Over each shoulder of a toy robot, a raised link ties the swinging arm to the body and carries an ornament on top.

- Datum: the inner screw's axis, at the seating face. The link turns there, under 147 N of clamp.
- The outer screw goes into the arm at the same level, 39 mm away when the arm points straight out. Its lock nut is set half a turn, 0.3 mm, back from tight, so that the link can slide.
- The arm turns about an axis 29 mm from the datum, and the outer screw is 10 mm beyond that. It must swing 40° each way. The screw on this axis has a 6 mm head, 2.3 mm high, which stands at seat level under the link.
- The inner and outer screws are M3.5, their 6 mm heads on top of the link.
- The ornament is held by an M3.5 screw midway between them, which reaches 6 mm below the top of the link's crown, with a nut.
- Children handle it. 100,000 a year.

Swinging the arm 40° brings the two screws from 39 to 37.2 mm apart, so a link with two round holes would jam. I draw the outer hole out by 2 mm toward the crown, and the screw slides there.

The raised part is a round bow, 13.1 mm in inside radius, with a 0.6 mm straight above each foot. Its feet begin 14.46 mm from the crown. With the outer screw at the inner end of its slot, the head's edge is at 17.5 − 3 = 14.5 mm, so it still sits flat. The crown's top is 12.8 mm above the seat, which leaves ample room below for the ornament's screw and nut. The tight spot is the head on the arm's axis, whose edge is 29 + 3 − 19.5 = 12.5 mm from the crown: with the arm straight out, the outer heel of a 12.6 mm bow with 1 mm straights would clear it by under 0.1 mm. That is less than the 0.4 mm of play on the inner screw, so the heel could catch on the head as the arm swings. My bow has its heel 0.5 × sin 77° − 0.4 × cos 77° = 0.40 mm further out, and clears the head by about 0.45 mm, more than the play. The straights are short to keep the crown down: at 1 mm they would raise it by 0.4 mm, and the head of the ornament's screw has only 0.2 mm of height to spare under the screws of the toy's antennae. Should the link slip outward by its play, at 40° the outer head's edge is at 37.2 − 19.5 − 0.4 − 3 = 14.3 mm: it rides up the start of the bend by about 0.01 mm, which the 0.3 mm at the lock nut allows.

The link is 0.8 mm DC01 strip, 9.5 mm wide throughout, with rounded ends. It is blanked from coil and formed on a multi-slide. Blanking leaves a burr that can cut a child's fingers, so the links are then tumbled until their edges are smooth, and nickel-plated against rust.

CAD program (CadQuery, mm):

```python
"""Shoulder arch. The origin is at the seating face, straight below the crown; the inner screw's axis, the datum, is at x = -19.5, and the outer screw lies toward +X."""

from math import cos, radians, sin
import cadquery as cq

HOLE = 4.3
SHEET, BEND_R = 0.8, 0.8  # DC01, tumbled smooth after forming, then nickel-plated
STRIP_W = 9.5
BOW_R, BOW_FLAT = 13.1, 0.6  # inside radius, and the straight above each foot: the outer heel clears the head on the arm's axis
ARCH_HALF = 77
ARCH_HOLE, ARCH_SLOT = 19.5, 2  # the outer foot's hole is oblong: its screw slides there as the arm swings


def bow_side(half, flat):
    """How far out from the crown, and how far below it, the foot of a bowed strip begins."""
    a, radii = radians(half), BOW_R + BEND_R + SHEET
    return radii * sin(a) + flat * cos(a), radii * (1 - cos(a)) + flat * sin(a)


a = radians(ARCH_HALF)
foot, drop = bow_side(ARCH_HALF, BOW_FLAT)
end = ARCH_HOLE + STRIP_W
bow_z, heel_z = drop - BOW_R, SHEET + BEND_R  # centres of the bow and of the heels

# the upper face from left to right, then the lower face back again
outline = cq.Workplane("XZ").moveTo(-end, 0)
for side, bow_r, heel_r in ((1, BOW_R + SHEET, BEND_R), (-1, BOW_R, BEND_R + SHEET)):
    z = heel_z - heel_r
    bow_x, bow_end = side * bow_r * sin(a), bow_z + bow_r * cos(a)
    heel_x, heel_top = side * (foot - heel_r * sin(a)), heel_z - heel_r * cos(a)
    mid_x, mid_z = side * (foot - heel_r * sin(a / 2)), heel_z - heel_r * cos(a / 2)
    outline = (
        outline.lineTo(-side * end, z)
        .lineTo(-side * foot, z)
        .threePointArc((-mid_x, mid_z), (-heel_x, heel_top))
        .lineTo(-bow_x, bow_end)
        .threePointArc((0, bow_z + bow_r), (bow_x, bow_end))
        .lineTo(heel_x, heel_top)
        .threePointArc((mid_x, mid_z), (side * foot, z))
        .lineTo(side * end, z)
    )
bow = outline.close().extrude(STRIP_W, both=True)

plan = (
    cq.Workplane("XY")
    .slot2D(2 * ARCH_HOLE + STRIP_W, STRIP_W)
    .pushPoints([(-ARCH_HOLE, 0), (0, 0)])
    .circle(HOLE / 2)
    .pushPoints([(ARCH_HOLE - ARCH_SLOT / 2, 0)])
    .slot2D(ARCH_SLOT + HOLE, HOLE)
    .extrude(2 * BOW_R, both=True)
)

result = bow.intersect(plan)
```
